Job: the outer skin round the front and both sides of a delivery robot's base. Positions are from the robot's middle and the chassis plate's top face.

- The cabinet above is 395 wide and 590 long, and starts at 273 mm. The skin must be flush with it but carry none of its weight.
- The chassis plate, 384 x 568, has 4.5 mm holes at (±177 across, ±140 along) and (±115 across, 274 ahead), for screws from below.
- A lidar needs the front and sides open from 185 to 240 mm. The wall behind it meets the sides 28 mm ahead of the middle.
- Two range sensors with 14.6 mm noses look forward, 41 mm either side of the middle, and one of 6.6 mm sits 13 mm to the robot's left, all at 50 mm height.
- A separate panel closes the back. Two more sheets form the slot's floor and ceiling, and the ceiling's lip closes the front from 240 to 272 mm. All three are welded to the skin, and brace its edges at the back and along the slot.

Expect kicks and trolley knocks indoors. One per robot, 300 a year.

One sheet of 1.2 mm DC01 wraps the front and both sides, so there is no seam at the front corners below the slot, where knocks land. Those are rolled to an outside radius of about 22 mm.

The front ends at 185 mm, under the lidar's view. Behind the slot the sides rise to 272 mm, 1 mm short of the cabinet, so no weight comes down on the skin. From there a 32 mm strip runs forward over the slot on each side, to carry the line of the cabinet to the front. Its end is welded to the ceiling's lip there, so this short piece of corner is square and does have a seam. Between slot and back, the upper edge of each side is plain and unbraced for about 320 mm, so a hard trolley knock can bend it in. A flange folded inward there, like the one at the foot, would stiffen it.

A 7 mm flange stiffens the lower edge. It stops 2 mm before the rolled corners, because a brake can't fold it round a curve. Six tabs reach 28 mm in from the faces and hold pressed-in M4 nuts over the plate's holes. The sensor holes are 15 and 7 mm, for 0.2 mm of play all round.

Laser and brake need no dedicated tooling at 300 a year. The outer edges are brushed before powder coating.

The model, in build123d:

```python
"""Base shell. The front faces -y, and z = 0 is the chassis plate's top face.
SKIRT_Z (that face), SLOT_LOW, SLOT_HIGH, SEAM_Z and SENSOR_Z are heights above the floor."""

from math import atan2, cos, sin
from build123d import *

WIDTH = 395
LENGTH = 590
SIDE, END = WIDTH / 2, LENGTH / 2
SKIN = 1.2
SKIRT_Z = 125
SLOT_LOW = 310
SLOT_HIGH = 365
SEAM_Z = 398
SEAM_GAP, CORNER_R = 1, 21
NOSE_Y, NOSE_HALF = -180, 44  # the wedge behind the lidar; its flanks run at 45 degrees
SLOT_END_Y = NOSE_Y + SIDE - NOSE_HALF
EDGE_BREAK, EDGE_RUN = 0.2, 15  # the outer panels' cut edges are brushed off before coating; drawn on runs over this length
HEM, TAB, TAB_W = 7, 28, 24  # the shell's foot flange and its screw tabs
SIDE_TABS = [(s * 177, t * 140) for s in (1, -1) for t in (1, -1)]
FRONT_TABS = [(s * 115, -274) for s in (1, -1)]
SONAR_X, SONAR_D, BEACON_X, BEACON_D, SENSOR_Z = 41, 15, 13, 7, 175
CLINCH = {4: (5.4, 7.9, 2), 5: (6.4, 8.7, 2), 6: (8.7, 11, 4)}  # shank, body and height of a self-clinching nut
RIGHT = (-1, 0, 0)
ASTERN = (0, 1, 0)
BOTH = (1, -1)


def front_wall(z):
    return Plane((0, -END, z), x_dir=RIGHT, z_dir=ASTERN)


def outline(points, radii=(), plane=Plane.XY):
    """A polygon with the given radius at each corner."""
    area = sum(a[0] * b[1] - a[1] * b[0] for a, b in zip(points, points[1:] + points[:1]))
    with BuildSketch(plane) as sketch:
        Polygon(*(points if area > 0 else points[::-1]), align=None)
        for point, radius in zip(points, radii):
            if radius:
                fillet(sketch.vertices().sort_by_distance(Vector(*point))[0], radius)
    return sketch.sketch


def beside(points, by):
    """The corners of a line that runs to the left of the given one, and how far it turns at each."""
    ways = [atan2(b[1] - a[1], b[0] - a[0]) for a, b in zip(points, points[1:])]
    corners, turns = [], []
    for (x, y), before, after in zip(points, ways[:1] + ways, ways + ways[-1:]):
        turn = atan2(sin(after - before), cos(after - before))
        reach, middle = by / cos(turn / 2), before + turn / 2
        corners.append((x - reach * sin(middle), y + reach * cos(middle)))
        turns.append(turn)
    return corners, turns


def folded(plane, points, thickness, radius=None):
    """The section of a bent sheet: one face runs through the points, and the metal lies to their left."""
    radius = radius or thickness
    other, turns = beside(points, thickness)
    near, far = ([0 if turn == 0 else radius + thickness * (s * turn > 0) for turn in turns] for s in BOTH)
    return outline(points + other[::-1], near + far[::-1], plane)


def level(z):
    return Plane.XY.offset(z)


def break_edges(part, size):
    """Chamfers a panel's cut edges on both faces; with size 0 it stays as cut. The round holes, for clinch nuts and sensors, stay sharp."""
    if size:
        normals = {}
        for face in part.faces():
            for edge in face.edges():
                if edge.length > EDGE_RUN and not edge.is_closed:
                    normals.setdefault(edge, []).append(face.normal_at(edge @ 0.5))
        chamfer([edge for edge, both in normals.items() if abs(both[0].dot(both[-1])) < 0.5], size)


SHELL_H = SEAM_Z - SEAM_GAP - SKIRT_Z
SENSORS = [(-SONAR_X, SONAR_D), (SONAR_X, SONAR_D), (-BEACON_X, BEACON_D)]  # (across the inside of the wall, hole)
edge_break = EDGE_BREAK

bend, straight = 2 * SKIN, END - CORNER_R - SKIN - 2
with BuildPart() as part:
    extrude(folded(level(bend), [(-SIDE, END), (-SIDE, -END), (SIDE, -END), (SIDE, END)], SKIN, CORNER_R), SLOT_LOW - SKIRT_Z - bend)
    if edge_break:  # the lower edge, which stays open at the corners, between the foot flanges
        chamfer([edge for edge in part.edges().group_by(Axis.Z)[0] if edge.length > EDGE_RUN], edge_break)
    side = [(SLOT_END_Y, SLOT_LOW - SKIRT_Z), (END, SLOT_LOW - SKIRT_Z), (END, SHELL_H), (-END, SHELL_H), (-END, SLOT_HIGH - SKIRT_Z), (SLOT_END_Y, SLOT_HIGH - SKIRT_Z)]
    for s in BOTH:
        extrude(outline(side, plane=Plane.YZ.offset(s * SIDE)), SKIN, dir=(-s, 0, 0))
        extrude(folded(Plane.XZ.offset(straight), [(s * (SIDE - HEM), 0), (s * SIDE, 0), (s * SIDE, 2 * bend)][::s], SKIN), straight + END - TAB - 2, dir=ASTERN)
    extrude(folded(Plane.YZ, [(-END, 2 * bend), (-END, 0), (HEM - END, 0)], SKIN), SIDE - END + straight, both=True)
    with BuildSketch():
        with Locations(*[(x / abs(x) * (SIDE - TAB / 2 - 2), y) for x, y in SIDE_TABS]):
            RectangleRounded(TAB - 4, TAB_W, 3)
        with Locations(*[(x, TAB / 2 + 2 - END) for x, y in FRONT_TABS]):
            RectangleRounded(TAB_W, TAB - 4, 3)
    extrude(amount=SKIN)
    with Locations(*SIDE_TABS, *FRONT_TABS):
        Hole(CLINCH[4][0] / 2, 2 * SKIN)
    for u, d in SENSORS:
        with Locations(front_wall(SENSOR_Z - SKIRT_Z) * Location((u, 0))):
            Hole(d / 2, 2 * SKIN)
    break_edges(part, edge_break)

result = part.part
```
